A valve cabinet of about 10 kg, 312 mm wide, hangs on a square steel post only 110 mm wide, and two of these parts carry it, one high and one low. The cabinet's back has holes for M8 screws, 240 mm apart across and 170 mm above and below its middle. The post's centre line is 8 mm to one side of the cabinet's. Air tubes leave the post through a 44 mm grommet, 48 mm over its rim, centred 122 mm above the cabinet's middle, and the post swings and stops with the tool all day. The yearly number is 200.

The load is small, so the screw threads and the space behind the cabinet settle the sizes. A strip of S355, 12 mm thick, gives an M8 thread one and a half diameters of depth, and holds the cabinet far enough off the post for the grommet's rim.

The strip is 276 mm long. Its two threads are 240 mm apart, with 14 mm of steel beyond each, and it stays hidden behind the 312 mm cabinet. It is 30 mm high, so the upper strip's lower edge passes 9 mm above the grommet's rim.

It is laser-cut with 4 mm corners, drilled and tapped, then welded flat across the post. The longer overhang, from the post's side to the screw, is 73 mm, which a 12 x 30 mm section holds stiffly when the tool stops short.

The model, in CadQuery:

```python
"""Tool bearer."""

import cadquery as cq

TOOL_BEARER_SCREWS = [(x, z) for z in (-170, 170) for x in (-120, 120)]

result = (
    cq.Workplane("XY")
    .rect(276, 30)
    .extrude(12)
    .edges("|Z")
    .fillet(4)
    .faces(">Z")
    .workplane(origin=(0, 0, 12))
    .pushPoints([(x, 0) for x, _ in TOOL_BEARER_SCREWS[:2]])
    .hole(8)
)
```
